Six status lamps of a motor starter sit on a circuit board, too deep to be seen from the front. Their light has to reach the front panel.

- The board lies 25.4 mm behind the panel's front face. Leave at least 1.5 mm over it for the lamps.
- The PC-ABS panel is 2.2 mm thick and has six windows, each 2.6 mm square, in one row. From the first, they are centred at 0, 5, 10, 18.5, 23.5 and 28.5 mm, each straight in front of its lamp.
- The visible ends should be flush with the panel.
- Handling six loose pieces per unit is not acceptable.
- It must stay in place without screws when the panel is removed for service.

Clear polycarbonate carries the light and can be welded to the PC-ABS panel by ultrasound, so no screws or clips are needed. I join six straight pipes into one comb, which is moulded lying flat in a polished mould and goes in as a single piece.

Each pipe is 2.4 mm square, with 0.1 mm of play on every side of its window. It is 23.8 mm long: flush at the front and ending 1.6 mm above the board.

A spine, 2 mm deep and as thick as the pipes, ties them together directly behind the panel. There it serves as the stop that sets the pipes flush, and as the face that is welded. A flat face would give the ultrasound no edge to melt first, so the weld would not hold reliably. The spine therefore has a pointed ridge, 0.5 mm high and 0.6 mm wide at its root, on its front face in the middle of each of the five gaps between the pipes; it melts down until the spine meets the panel. The ridges run across the spine's thickness, so the comb still leaves its flat mould freely, and they stand at least 1 mm clear of the pipes. The program shows them before welding, when they still reach 0.5 mm into the panel's place.

The spine also lets some light pass from one pipe to the next. I accept that for the single piece, and it has to be judged by eye with one lamp lit.

The part in CadQuery (millimetres):

```python
"""Light guide. A comb of six light pipes, lying flat; y = 0 is the panel's front face, and the first pipe is centred at x = 7."""

import cadquery as cq

WALL = 2.2
PANEL_Z = 150
LEDS = [7, 12, 17, 25.5, 30.5, 35.5]
PIPE = 2.4
RIDGE_W, RIDGE_H = 0.6, 0.5  # melted by the ultrasound, drawn before welding
BOARD_T = 1.6
CONTROL_Z = 123
CONTROL_TOP = CONTROL_Z + BOARD_T

length = PANEL_Z - CONTROL_TOP - 1.6

bar = (
    cq.Workplane("XY", origin=(LEDS[0], -WALL - 2, 0))
    .box(LEDS[-1] - LEDS[0], 2, PIPE, centered=(False, False, True))
)
pipes = (
    cq.Workplane("XY")
    .pushPoints([(x, -length / 2) for x in LEDS])
    .rect(PIPE, length)
    .extrude(PIPE / 2, both=True)
)
guide = bar.union(pipes)

# A pointed ridge across the spine's front face, in the middle of each gap between pipes
for left, right in zip(LEDS, LEDS[1:]):
    middle = (left + right) / 2
    ridge = (
        cq.Workplane("XY")
        .polyline([(middle - RIDGE_W / 2, -WALL), (middle + RIDGE_W / 2, -WALL), (middle, RIDGE_H - WALL)])
        .close()
        .extrude(PIPE / 2, both=True)
    )
    guide = guide.union(ridge)

result = guide
```
